This arm joins a drone's hull to its front left rotor. Datum: centre of the motor's mounting face, x outward along the arm, y toward the tail, z up; mm.

- Hull: an upright flank 149.5 inboard, its normal 35.5° from x toward y. A tongue sticks out 23, narrowing from 30 to 10. Its underside climbs outward at 26.7° in a plane that passes 14 below the datum. Three 2 mm screws enter it square from below at (-165, 1.5), (-171.3, -6.5) and (-174.9, 1.5).
- Motor carrier: a round band of 33.2, its rim 9.5 below the datum. Two screws enter its bosses from below at (-2.2, ±8.3, -13.7), square to a 26° slope.
- Lamp under the motor: lens 5.3 x 16.3.
- Inside: three 1.5 leads, two of 0.7, one of 0.8, and a radio antenna 36 x 3.6 x 0.8.
- Load: 13 N up, 0.3 N m about the motor's axis; stiffness matters most.
- Rain; water must run out.
- 20,000 a year.

An antenna inside means no carbon and no metal, so the arm is a moulded tube. PPS with 40% glass is stiff and takes up hardly any water, so rain doesn't soften it.

The shank climbs at 26°. Its worst section is 132 mm from the motor, about 21 mm wide with 2 mm side walls. As an oval tube of 3,060 mm⁴ it sees 13 × 132 × 8.4 / 3,060 = 4.7 MPa, so the size serves stiffness.

The bore narrows toward the motor, and one long core draws out at the root. Its flat floor lies on the tongue's plane and carries the antenna too. The root flares round the tongue, and screw heads sit in wells underneath.

The outer end is an open bowl with 1.5 mm walls, so the leads can be drawn and the lamp wired before the motor closes it. Water runs down to the root, where two 3 mm holes let it out. A small fin stands on the shank.

The part in FreeCAD (millimetres):

```python
"""Front left arm."""

import math
import FreeCAD as App
import Part
from FreeCAD import Vector

FLANK = 42
FRONT_X, MOTOR_Y = 191.5, 170.8
FRONT_Z = 172
FRONT_SWEEP, RISE = -35.5, 26
CLIMB = math.tan(math.radians(RISE))
FRONT_DROP = 9
FRONT_ARM = [(-202, -31, 15, 10, 24, 0), (-182, -31, 12.5, 12.5, 18, 0), (-167, -29, 11.5, 12, 14, 0), (-158, -18, 11, 11, 12, 0),
             (-149, -12.5, 10.7, 10, 10.3, 0), (-132, -10.4, 10.4, 9.3, 9.3, 0), (-30, -8.8, 8.8, 7.6, 7.4, 0), (-20, -9.4, 9.4, 7.5, 7.3, 0), (-10, -11.2, 11.2, 7.3, 6.8, 0), (0, -11.5, 11.5, 7, 6, 0)]
POD_R, POD_BAND, POD_DEPTH, FRONT_COLLAR = 16.6, 9.5, 19, 9.5
FRONT_FIN = (-95, 146, 12)  # distance from the motor, height of the top in the hull's coordinates, length at the top
FIN_BEVEL = 1.2
POD_SLANT = App.Placement(Vector(0, 0, -POD_BAND), App.Rotation(Vector(0, 1, 0), -RISE))
LAMP_X = 3
LAMP_DEPTH = 13.8
LAMP_W = 5.4
LAMP_L = 16.4
DRAIN_D = 3
ARM_WALL = 1.5
FRONT_SHANK_WALL, FRONT_BORE_END = 2, (-9, -6.9, 6.9, 5.4, 4.6, 0)
FRONT_FLOOR, FLOOR_DRAFT = -4.5, 0.73  # the flat floor of the arm's bore
FRONT_ROOT_SCREWS = [(-194, -6.5), (-187, 1.5), (-198, 1.5)]
ROOT_SEAT = 1.2
POD_SCREWS, POD_SEAT, POD_BOSS = [(-3.8, 8.3), (-3.8, -8.3)], -4.2, -2.8
CLEAR = 2.3
HEAD_ROOM = 4.3


def oblong(w, h, r=0.0, x=0.0, y=0.0):
    r = min(r, min(w, h) / 2 - 0.05)
    return [(x + i * w / 2, y + j * h / 2, r) for i, j in ((1, -1), (1, 1), (-1, 1), (-1, -1))]


def circle_of(count, d, start=0.0):
    return [(d / 2 * math.cos(a), d / 2 * math.sin(a)) for a in (math.radians(start + 360 * k / count) for k in range(count))]


def inset(corners, by):
    """The outline moved inward all round."""
    points = [Vector(c[0], c[1], 0) for c in corners]
    hand = math.copysign(1, sum(a.cross(b).z for a, b in zip(points, points[1:] + points[:1])))
    moved = []
    for k, (p, c) in enumerate(zip(points, corners)):
        a, b = (p - points[k - 1]).normalize(), (points[(k + 1) % len(points)] - p).normalize()
        q = p + Vector(-a.y - b.y, a.x + b.x, 0) * (hand * by / (1 + a.dot(b)))
        r = c[2] if len(c) > 2 else 0
        moved.append((q.x, q.y, max(r - by * math.copysign(1, hand * a.cross(b).z), 0.2) if r else 0))
    return moved


def outline(corners, plane=App.Placement(), z=0.0):
    """A closed line through corners with their radii, z over the plane."""
    points = [plane.multVec(Vector(c[0], c[1], z)) for c in corners]
    bends = []
    for k, (p, c) in enumerate(zip(points, corners)):
        r = c[2] if len(c) > 2 else 0
        a, b = (points[k - 1] - p).normalize(), (points[(k + 1) % len(points)] - p).normalize()
        half = a.getAngle(b) / 2
        bends.append((p + a * (r / math.tan(half)), p + (a + b).normalize() * (r / math.sin(half) - r), p + b * (r / math.tan(half))) if r else (p,))
    edges = []
    for bend, following in zip(bends, bends[1:] + bends[:1]):
        if len(bend) > 1:
            edges.append(Part.Arc(*bend).toShape())
        edges.append(Part.LineSegment(bend[-1], following[0]).toShape())
    return Part.Wire(edges)


def prism(corners, z0, z1, draft=0.0, plane=App.Placement()):
    """An outline extruded from z0 to z1, narrowing on the way by the draft."""
    if not draft:
        return Part.Face(outline(corners, plane, z0)).extrude(plane.Rotation.multVec(Vector(0, 0, z1 - z0)))
    return Part.makeLoft([outline(corners, plane, z0), outline(inset(corners, abs(z1 - z0) * math.tan(math.radians(draft))), plane, z1)], True, True)


def post(x, y, d, z0, z1, draft=0.0, plane=App.Placement()):
    """A round boss or hole, d across at z0 and narrowing toward z1 by the draft."""
    long = abs(z1 - z0)
    if draft:
        shape = Part.makeCone(d / 2, d / 2 - long * math.tan(math.radians(draft)), long)
    else:
        shape = Part.makeCylinder(d / 2, long)
    shape.Placement = plane * App.Placement(Vector(x, y, z0), App.Rotation(Vector(1, 0, 0), 0 if z1 > z0 else 180))
    return shape


def section(profile):
    """The half section (radius, z) of a round piece."""
    return Part.Face(outline(profile, App.Placement(Vector(0, 0, 0), App.Rotation(Vector(1, 0, 0), 90))))


def even(rows, count):
    """Rows at even steps, on curves that pass through the given ones and never overshoot them."""
    steps = [b[0] - a[0] for a, b in zip(rows, rows[1:])]
    rates = [[(v - u) / h for u, v in zip(a, b)] for a, b, h in zip(rows, rows[1:], steps)]
    slopes = [rates[0], *([2 * p * q / (p + q) if p * q > 0 else 0 for p, q in zip(a, b)] for a, b in zip(rates, rates[1:])), rates[-1]]
    for k, h in enumerate(steps):
        if h > sum(steps) / 2:  # the long shank of an arm is straight
            slopes[k] = slopes[k + 1] = rates[k]
    out = []
    for i in range(count):
        s, k = i * sum(steps) / (count - 1), 0
        while k < len(steps) - 1 and s > steps[k]:
            s, k = s - steps[k], k + 1
        t, h = s / steps[k], steps[k]
        out.append([(1 + 2 * t) * (1 - t) ** 2 * a + t * (1 - t) ** 2 * h * p + t * t * (3 - 2 * t) * b + t * t * (t - 1) * h * q for a, b, p, q in zip(rows[k], rows[k + 1], slopes[k], slopes[k + 1])])
    return out


def loop(points):
    curve = Part.BSplineCurve()
    curve.interpolate(Points=[Vector(*p) for p in points], PeriodicFlag=True, Parameters=[float(k) for k in range(len(points) + 1)])
    return Part.Wire([curve.toShape()])


def limb(rows, drop, fullness=2.4):
    """An arm's smooth body through its rows; its axis climbs to the motor and passes drop under the pod's top."""
    sections = []
    for x, y0, y1, under, over, mid in even(rows, max(round((rows[-1][0] - rows[0][0]) / 7), 10)):
        points = []
        for c, s in circle_of(16, 2, 112.5):
            size = (abs(c) ** fullness + abs(s) ** fullness) ** (-1 / fullness)
            c, s = c * size, s * size
            lean, rise = (y1 + y0) / (y1 - y0), (over - under - 2 * mid) / (over + under)
            points.append((x, y1 * (1 - lean) * c / (1 - lean * c), x * CLIMB - drop + mid + (over - mid) * (1 - rise) * s / (1 - rise * s)))
        sections.append(loop(points))
    return Part.makeLoft(sections, True, False, False, 8)


def pod_place():
    """The middle of a pod's top face, with x outward along the arm."""
    return App.Placement(Vector(FRONT_X, -MOTOR_Y, FRONT_Z), App.Rotation(Vector(0, 0, 1), FRONT_SWEEP))


def slant(drop):
    """In a pod's coordinates: x along the arm's axis, z square to it and up."""
    return App.Placement(Vector(0, 0, -drop), App.Rotation(Vector(0, 1, 0), -RISE))


def pod(w=0.0):
    profile = [(0, 2), (0, w - POD_DEPTH), (POD_R - w, w - POD_DEPTH, POD_DEPTH - POD_BAND - 0.3 - w), (POD_R - w, 2)]
    bowl = section(profile).revolve(Vector(0, 0, 0), Vector(0, 0, 1), 360)
    return bowl.rotated(Vector(0, 0, 0), Vector(0, 0, 1), 40)


def fin_tip():
    """The bevel on an arm's fin."""
    at, top, long = FRONT_FIN
    corner = App.Placement(Vector(at - long / 2, 0, top - FRONT_Z), App.Rotation(Vector(0, 1, 0), -RISE))
    return corner * App.Placement(Vector(FIN_BEVEL, 0, -FIN_BEVEL), App.Rotation())


def arm_skin():
    at, top, long = FRONT_FIN
    fin = Part.makeLoft([outline(oblong(long + 9, 4.4, 2.1, at - 1), z=at * CLIMB - FRONT_DROP + 1), outline(oblong(long, 3.2, 1.5, at), z=top - FRONT_Z)], True, True)
    fin = fin.cut(prism(oblong(20, 20), 0, 5, plane=fin_tip()))
    lamp = prism(oblong(LAMP_W + 2.4, LAMP_L + 2.4, 3.7, LAMP_X), -LAMP_DEPTH, -LAMP_DEPTH + 7, -14, POD_SLANT)
    body = limb(FRONT_ARM, FRONT_DROP).fuse(pod()).fuse(fin).fuse(lamp).removeSplitter()
    return body.cut(prism(oblong(80, 80), -FRONT_COLLAR, 20)).cut(inside_flank())


def inside_flank(gap=0.1):
    """In a front pod's coordinates: the hull's side of the flank."""
    return prism(oblong(2 * (FLANK + gap), 600), -100, 300, plane=pod_place().inverse())


def bore_floor():
    """In a pod's coordinates: the flat floor of the arm's bore."""
    return slant(FRONT_DROP) * App.Placement(Vector(0, 0, FRONT_FLOOR), App.Rotation(Vector(0, 1, 0), -FLOOR_DRAFT))


def over_floor():
    return prism(oblong(600, 200), 0, 100, plane=bore_floor())


def arm_bore():
    walls = [(row, ARM_WALL if row[0] < -150 else FRONT_SHANK_WALL) for row in FRONT_ARM if row[0] < -100]
    rows = [(x, y0 + w + (1.3 if -170 < x < -150 else 0), y1 - w, under - 1.1 * w, over - 1.1 * w, mid) for (x, y0, y1, under, over, mid), w in walls]
    return limb([*rows, FRONT_BORE_END], FRONT_DROP).common(over_floor())


def pod_room():
    """The bowl's inside, which is drawn out square to the arm."""
    rim, way = Vector(0, 0, -FRONT_COLLAR), POD_SLANT.Rotation.multVec(Vector(0, 0, 1))
    r = POD_R - ARM_WALL
    core = Part.makeLoft([Part.Wire([Part.makeCircle(r + more, rim + way * along)]) for along, more in ((3, -0.05), (-22, -0.6))], True, True)
    return pod(ARM_WALL).common(core).cut([post(x, y, 6.6, POD_BOSS, -15, -1, POD_SLANT) for x, y in POD_SCREWS])


def arm_pins(long=9):
    """Screw seats and the lamp's window, all on the underside."""
    seats = [(x, y, -ROOT_SEAT, bore_floor()) for x, y in FRONT_ROOT_SCREWS] + [(x, y, POD_SEAT, POD_SLANT) for x, y in POD_SCREWS]
    pins = [post(x, y, HEAD_ROOM - 0.2, z, z - long, -0.6, plane).fuse(post(x, y, CLEAR, z - 1, z + 2, plane=plane)) for x, y, z, plane in seats]
    holes = ((-166, 3, DRAIN_D, 3), (-183, -15, DRAIN_D, 7.5))
    drains = [post(x, y, d, z, -long, -0.6, bore_floor()) for x, y, d, z in holes]
    return [*pins, *drains, prism(inset(oblong(LAMP_W, LAMP_L, 2.5, LAMP_X), 0.12), -LAMP_DEPTH + 7, -LAMP_DEPTH - long, -1, POD_SLANT)]


def arm():
    shell = arm_skin()
    shell = shell.cut(arm_bore())
    shell = shell.cut(pod_room())
    return shell.cut(arm_pins())


result = arm()
Part.show(result)
```
